The robot presses an aluminium chair base against grinding belts, and this part holds the chair base out in front of the arm. Its datum is the front face of an adapter, Ø48 there, with a Ø32 bore 36 mm long and a 10 mm keyway. Behind the bore is a room of Ø50, 24 mm deep. The chair base weighs up to 5 kg. Its hub is 96 mm long, with a bore Ø34 × 52, a 10 mm keyway and, 70 mm from the mouth, a seat for an M12 screw put in from the front. Three legs reach out 270 mm. The hub's mouth must stand at least 210 mm ahead of the datum so that belts can pass behind the legs. The belt pushes with 300 N anywhere on the piece, in dust and polishing paste. One goes with each robot, 1,000 a year.

The holder is a stepped bar with its features on one axis, so it is turned from C45 and blackened.

Its Ø32.04 shank is pressed into the adapter and drawn home by an M16 nut in the room behind. The shank is 35 mm long, 1 mm short of the bore, so the nut's washer bears on the adapter. A 10 × 8 mm key stops it turning.

The chair base slides onto a Ø33.9 × 50 mm spigot with the same key and is held by an M12 screw in a 24 mm thread. A Ø54 shoulder puts its mouth 237 mm out.

The weakest place is a Ø26 neck that starts 6 mm from the adapter. The far end of the hub is 327 mm from there, so 300 N gives 98 N m and 57 MPa. At a leg's tip the same force twists the neck with 81 N m, or 23 MPa. Between neck and shoulder is a Ø72 collar.

CAD program (build123d, mm):

```python
"""Part holder."""

import math
from collections import namedtuple
from build123d import *

DRAFT = 1.5
PITCH = {3: 0.5, 4: 0.7, 5: 0.8, 6: 1, 8: 1.25, 10: 1.5, 12: 1.75, 16: 2, 20: 2.5, 24: 3}
LEAD_IN = 0.8
SPIGOT_PLAY = 0.1
Key = namedtuple("Key", "width high length sunk way")
SHAFT_KEY, HOLDER_KEY = Key(5, 5, 16, 3, 2.3), Key(10, 8, 32, 5, 3.3)  # DIN 6885 A; this part takes HOLDER_KEY, at both ends
LOW_KEY = Key(5, 3, 16, 1.9, 1.2)  # DIN 6885-3, not used on this part
Reducer = namedtuple("Reducer", "output body flange high case_from flange_from flange_to case_ring output_ring ratio")


def spaced(count, first=None):
    return tuple((180 / count if first is None else first) + k * 360 / count for k in range(count))


R4 = Reducer(156, 180, 232, 90, 5, 17, 37, (212, 8, tuple(a for a in spaced(24) if abs(a - 180) > 45)), (124, 10, spaced(12)), 171)
R6 = Reducer(130, 164, 206, 80, 11, 35, 50, (186, 8, spaced(16)), (78, 10, spaced(10)), 101)
BASE_DRAFT = 1.2
BAND_SLOPE = 7.5
BAND_SCREWS = spaced(6)
A1_STOP = 33.5
BOX_DRAFT = 1.5
A2_BLOCK = 133
A2_STOP = 19
A3_STOPS = (-15, 51)
SWING_LIMIT = 125
NotchRing = namedtuple("NotchRing", "outside bore screws turn")
NOTCH_RINGS = {R4: NotchRing(152, 96, R4.output_ring, -30), R6: NotchRing(106, 60, (82, 6, spaced(3)), -60)}
QUILL_D = 30
ADAPTER_HUB_D = 48
STEM_D, STEM_L, STEM_FOOT = 26, 72, 6
SHANK_D = 32
SHANK_GRIP = 0.04
SHANK_L = 35
SHANK_THREAD = 16
SHANK_STUD = 24
HOLDER_COLLAR_D, HOLDER_COLLAR, HOLDER_D, HOLDER_L = 72, 37, 54, 165
SPIGOT_D, SPIGOT_L = 34, 50
WAYS = {"+X": Vector(1, 0, 0), "-X": Vector(-1, 0, 0), "+Y": Vector(0, 1, 0), "-Y": Vector(0, -1, 0), "+Z": Vector(0, 0, 1), "-Z": Vector(0, 0, -1)}
for way, angle in (("A2 forward", A2_BLOCK + A2_STOP + 90), ("A2 back", A2_BLOCK - A2_STOP - 90), ("A3 down", A3_STOPS[0] - 90), ("A3 up", A3_STOPS[1] + 90)):  # directions on other parts, not used here
    WAYS[way] = WAYS["+X"].rotate(Axis.Z, -DRAFT).rotate(Axis.Y, -angle)
for way, angle in (("A1 left", A1_STOP - 90), ("A1 right", 90 - A1_STOP)):
    WAYS[way] = WAYS["+X"].rotate(Axis.Y, -BASE_DRAFT).rotate(Axis.Z, angle)
WAYS["A5 up"], WAYS["A5 down"] = (WAYS["+X"].rotate(Axis.Y, side * (90 - SWING_LIMIT)) for side in (1, -1))
for angle in BAND_SCREWS:
    WAYS[f"band {angle:g}"] = WAYS["+X"].rotate(Axis.Y, -BAND_SLOPE).rotate(Axis.Z, angle)
WAYS["A4 gauge"], WAYS["A6 gauge"] = WAYS["+Y"].rotate(Axis.X, NOTCH_RINGS[R4].turn), WAYS["+X"].rotate(Axis.Z, -NOTCH_RINGS[R6].turn)
WAYS["box top"] = WAYS["+Y"].rotate(Axis.X, -BOX_DRAFT)
CUT = Mode.SUBTRACT
Holes = namedtuple("Holes", "way points d depth kind blind pitch", defaults=("drill", False, None))


def facing(way, x=0, y=0, z=0):
    """The plane through a point that looks along an axis."""
    square = next((WAYS[name] for name in ("+X", "+Y", "+Z") if abs(WAYS[name].dot(WAYS[way])) < 1e-9), WAYS["+Z"].cross(WAYS[way]))
    return Plane((x, y, z), x_dir=square, z_dir=WAYS[way])


def polar(r, angle, x=0, y=0):
    return x + r * math.cos(math.radians(angle)), y + r * math.sin(math.radians(angle))


def holes(way, at, points, d, depth, kind="drill", blind=False, pitch=None):
    return Holes(way, [facing(way, *at).from_local_coords(p) for p in points], d, depth, kind, blind, pitch or (PITCH[d] if kind == "tap" else None))


def tapped(way, at, points, d, depth, pitch=None):
    return holes(way, at, points, d, depth, "tap", True, pitch)


def core_drill(h):
    """Diameter and full depth of the drill that opens a hole."""
    if h.kind == "tap":
        return round(h.d - h.pitch, 2), h.depth + 2 * h.pitch * h.blind
    return (round(h.d, 1) - (0.15 if h.d <= 13 else 0.25), h.depth + h.blind) if h.kind == "ream" else (h.d, h.depth)


def outline(points, radius=0):
    """A face from corners (x, y) or (x, y, radius)."""
    with BuildSketch(mode=Mode.PRIVATE) as sketch:
        with BuildLine():
            Polyline(*[p[:2] for p in points], close=True)
        make_face()
        for p in points:
            if r := p[2] if len(p) > 2 else radius:
                fillet(sketch.vertices().sort_by_distance((*p[:2], 0))[0], r)
    return sketch.sketch


def wrap(circles, inset=0):
    """The face that a band encloses when it is led anticlockwise round circles (x, y, radius)."""
    circles = [(Vector(x, y), r - inset) for x, y, r in circles]
    spans = []
    for (a, ra), (b, rb) in zip(circles, circles[1:] + circles[:1]):
        out = math.degrees(math.atan2((b - a).Y, (b - a).X) - math.acos((ra - rb) / (b - a).length))
        spans.append((a + Vector(polar(ra, out)), b + Vector(polar(rb, out)), out))
    with BuildSketch(mode=Mode.PRIVATE) as sketch:
        with BuildLine():
            for (centre, r), before, after in zip(circles, spans[-1:] + spans, spans):
                sweep = (after[2] - before[2]) % 360 - 360 * (r < 0)
                ThreePointArc(before[1], centre + Vector(polar(r, before[2] + sweep / 2)), after[0])
                Line(after[0], after[1])
        make_face()
    return sketch.sketch


def prism(sketch, start, end, plane=Plane.XY, mode=Mode.ADD):
    """Extrudes a sketch between two heights over a plane."""
    return extrude(plane.offset(start) * sketch, amount=end - start, dir=plane.z_dir, mode=mode)


def turned(profile, plane=Plane.XY, mode=Mode.ADD):
    """Revolves a profile (radius, height, corner radius) about a plane's normal."""
    return revolve(plane.location * (Plane.XZ * outline(profile)), Axis(plane.origin, plane.z_dir), mode=mode)


def drill(*groups):
    """Cuts holes: threads at their major diameter, blind holes with the drill's point."""
    tools = []
    for h in groups:
        d, depth = core_drill(h)
        step = [(d / 2, -h.depth), (d / 2, -depth)] if h.kind == "tap" and h.blind else []
        tool = turned([(0, 0), (h.d / 2, 0), (h.d / 2, -h.depth if step else -depth), *step, (0, -depth - 0.3 * d * h.blind)], mode=Mode.PRIVATE)
        tools += [facing(h.way, *p).location * tool for p in h.points]
    add(tools, mode=CUT)


Turning = namedtuple("Turning", "start outside inside grooves threads", defaults=((), (), ()))


def stepped(start, steps, edge):
    """The outline (radius, z) of stepped diameters with their corners broken; edge is negative in a bore."""
    points, z, lead = [], start, abs(edge)
    for k, (d, end, *cone) in enumerate(steps):
        first = d > 0 and not cone and (k == 0 or (d - steps[k - 1][0]) * edge > 2 * lead ** 2)
        last = d > 0 and not cone and (k == len(steps) - 1 or (d - steps[k + 1][0]) * edge > 2 * lead ** 2)
        points += [(d / 2 - edge, z), (d / 2, z + lead)] if first else [(d / 2, z)]
        points += [(d / 2, end - lead), (d / 2 - edge, end)] if last else [((cone or [d])[0] / 2, end)]
        z = end
    return list(dict.fromkeys(points))


def groove(d, z0, z1):
    turned([(d / 2, z0), (d / 2 + 12, z0), (d / 2 + 12, z1), (d / 2, z1)], mode=CUT)


def lathe(t):
    inside = stepped(t.start, t.inside or [(0, t.outside[-1][1])], -0.5)
    turned(stepped(t.start, t.outside, LEAD_IN) + inside[::-1])
    for sizes in t.grooves:
        groove(*sizes)


def key_outline(key, z, grip=0):
    return wrap([(0, z + side * (key.length - key.width) / 2, (key.width + grip) / 2) for side in (-1, 1)])


def key_for(d):
    return LOW_KEY if d == QUILL_D else SHAFT_KEY


def key_seats(seats, size=None):
    """Cuts a key's seat on the +x side at each (diameter, z)."""
    for d, z in seats:
        key = size or key_for(d)
        prism(key_outline(key, z), d / 2 - key.sunk, d / 2 + 1, Plane.YZ, CUT)


WORK_FROM, STUD_END, STUD_RELIEF = STEM_L + HOLDER_L, -SHANK_L - SHANK_STUD, -SHANK_L - 5
HOLDER = Turning(STUD_END, [(SHANK_THREAD, -SHANK_L), (SHANK_D + SHANK_GRIP, 0), (ADAPTER_HUB_D, STEM_L), (HOLDER_COLLAR_D, STEM_L + HOLDER_COLLAR), (HOLDER_D, WORK_FROM),
                            (SPIGOT_D - SPIGOT_PLAY, WORK_FROM + SPIGOT_L)], (), [(STEM_D, STEM_FOOT, STEM_L), (SHANK_THREAD - 3, STUD_RELIEF, -SHANK_L)],
                 [(SHANK_THREAD, PITCH[SHANK_THREAD], STUD_END, STUD_RELIEF)])
HOLDER_KEYS = [(SHANK_D, -SHANK_L / 2), (SPIGOT_D, WORK_FROM + SPIGOT_L / 2)]
HOLDER_HOLE = tapped("+Z", (0, 0, WORK_FROM + SPIGOT_L), [(0, 0)], 12, 24)

with BuildPart() as holder:
    lathe(HOLDER)
    key_seats(HOLDER_KEYS, HOLDER_KEY)
    drill(HOLDER_HOLE)

result = holder.part
```
